- Second hold for a motor rotor that is bonded to its shaft: it stops the 27 g rotor from creeping forward if the bond lets go.
- Datum: front face of rotor and rotor seat, which are level.
- Rotor: 30 bore, steel core out to 33.6, magnets beyond, 37.2 outside.
- Shaft: 19.5 diameter in front of the datum; four M2 threads on 24.6, at 45, 135, 225 and 315°, 4.5 deep.
- Fixed parts nearby: coils outside 40 diameter; a wall 3.0 ahead with a 31 opening, and a bearing 4.5 ahead.
- Turns at 3,230 rpm in dry air.
- Quantity: 1,000 a year.

A flat ring does this job, so it is laser cut from 1.52 mm stainless 304 and tumbled, with no machining. Stainless 304 is also almost non-magnetic, so it doesn't short the magnets' field at the rotor's end.

The outside is 34 mm, which overlaps the 30 mm rotor bore by 2 mm all round: 1.8 mm on the steel core and the last 0.2 mm over the magnets. The 19.8 bore slips over the 19.5 shaft. Four 2.3 mm holes match the threads.

Height decides between sunk and raised heads. M2 socket heads stand to 3.5 mm, past the wall at 3.0, but they reach only 28.4 mm diameter and so turn inside its 31 mm opening, 1 mm short of the bearing. The holes can stay plain.

CAD program (CadQuery, mm):

```python
"""Clamp plate."""

import cadquery as cq

SHEET_T, SHEET_HOLE = 1.52, 2.3  # the sheet's thickness, and the holes for M2 screws
CLAMP_D, CLAMP_BORE = 34, 19.8
CLAMP_PCD = 24.6
CLAMP_ANGLES = [45, 135, 225, 315]

plate = (
    cq.Workplane("XY")
    .circle(CLAMP_D / 2)
    .circle(CLAMP_BORE / 2)
    .polarArray(CLAMP_PCD / 2, CLAMP_ANGLES[0], 360, len(CLAMP_ANGLES))
    .circle(SHEET_HOLE / 2)
    .extrude(SHEET_T)
)

result = plate
```
